- The floor of a sewer crawler's sealed hull; it comes off for service and carries a 5 g drying pack inside.
- Datum: centre of the hull's underside, x forward. The aluminium hull can be recessed and tapped to suit.
- Opening to close: x −114 to 98, y ±37.5.
- Seal: 2 mm cord in a hull groove 2.7 mm wide, centreline x −116.5 to 100.5, y ±40, corners 16 mm.
- Underside available: y ±50 for x −117 to 111. Behind x = −117 only y ±41 is left, as far as x = −127.
- Screw holes enter the hull's sides at x = ±24.6 and ±73.8, 3.3 mm above the underside, and reach in to y = ±42.2. They need metal round them.
- Nothing may hang below the underside.
- Water to 3 m deep, stones and grit.
- 200 a year.

A flat plate let into the underside does the job: 3 mm 6061, laser cut, then drilled and countersunk, and anodised.

Three metres of water is 0.029 MPa. Across the 80 mm between seal runs that bends the plate to 0.75 × 0.029 × 80² / 3² = 15 MPa, so 3 mm is ample. It also buries an M3 countersunk head, which needs 1.7 mm.

Fourteen screws stand outside the cord, at most 49 mm apart along the sides. The edge is scalloped at 6.6 mm radius round the four side-screw positions on each side, which leaves the hull its metal there. The scallops stop just outside the seal groove, so this is the tightest place on the plate. The corners are cut off by about 16 mm; the rear ones have to be, because the hull's underside narrows behind x = −117. The edge has 0.3 mm of play in its recess.

CAD program (build123d, mm):

```python
"""Bottom cover, drawn upside down: z = 0 is its inner face, and z = 3 lies flush with the hull's underside."""

from build123d import *

SIDES = (1, -1)  # left, right
HULL_Z = 30
SCREW_PITCH = 49.2
SIDE_SCREWS = [(k * SCREW_PITCH, s * 26.7) for k in (-1.5, -0.5, 0.5, 1.5) for s in SIDES] + [(k * 118, s * 22.5) for k in SIDES for s in SIDES]
FLOOR_T, FLOOR_X0, FLOOR_X1, FLOOR_Y, FLOOR_CORNER = 3, -124.5, 109.5, 48, 16
FLOOR_SCREWS = [(x, s * y) for x, y in ((-120.3, 14), (-96, 44), (-49, 44), (0, 44), (49, 44), (87, 44), (105, 14)) for s in SIDES]
CLEARANCE = {1.6: 1.8, 2: 2.4, 2.5: 2.9, 3: 3.4, 4: 4.5}
COUNTERSINK = {2: 4.48, 3: 6.72, 4: 8.96}  # ISO 10642
X, Y, Z = Vector(1, 0, 0), Vector(0, 1, 0), Vector(0, 0, 1)
CUT = Mode.SUBTRACT


def at(origin, z_dir=Z, x_dir=None):
    """A place whose z axis points along z_dir."""
    return Plane(origin, x_dir=x_dir if x_dir is not None else Y if abs(z_dir.X) > 0.9 else X, z_dir=z_dir).location


def span(u0, u1, v0, v1, r=0, mode=Mode.ADD):
    """A rectangle between limits in the open sketch."""
    with Locations(((u0 + u1) / 2, (v0 + v1) / 2)):
        RectangleRounded(u1 - u0, v1 - v0, r, mode=mode) if r else Rectangle(u1 - u0, v1 - v0, mode=mode)


def circles(points, d, mode=Mode.ADD):
    with Locations(*points):
        Circle(d / 2, mode=mode)


def half_section(points):
    """Radius and height of a turned piece, ready to revolve about Z."""
    with BuildSketch(Plane.XZ) as sketch:
        Polygon(*points, align=None)
    return sketch.sketch


def turned(points):
    with BuildPart() as part:
        revolve(half_section(points), Axis.Z)
    return part.part


def countersunk(d, depth):
    """Takes an ISO 10642 head."""
    head, hole = COUNTERSINK[d] / 2, CLEARANCE[d] / 2
    return turned([(0, 0), (head, 0), (hole, hole - head), (hole, -depth), (0, -depth)])


def holes(cutter, points, normal, x_dir=None):
    """Takes the cutter out of the open part at each point of a face with that outward normal."""
    with Locations(*[at(p, normal, x_dir) for p in points]):
        add(cutter, mode=CUT)


def floor_outline(play):
    """The bottom cover's edge, scalloped round the side covers' screws."""
    with BuildSketch() as sketch:
        span(FLOOR_X0 + play, FLOOR_X1 - play, play - FLOOR_Y, FLOOR_Y - play)
        chamfer(sketch.vertices(), FLOOR_CORNER)
        circles([(x, s * FLOOR_Y) for x, z in SIDE_SCREWS if z < -HULL_Z + FLOOR_T + 1 for s in SIDES], 12.6 + 2 * play, CUT)
        fillet([v for v in sketch.vertices() if abs(v.Y) > FLOOR_Y - 1 or v.X < FLOOR_X0 + 1 or v.X > FLOOR_X1 - 1], 3.3 - play)
    return sketch.sketch


with BuildPart() as cover:
    extrude(floor_outline(0.3), FLOOR_T)
    holes(countersunk(3, FLOOR_T), [(x, y, FLOOR_T) for x, y in FLOOR_SCREWS], Z)

result = cover.part
```
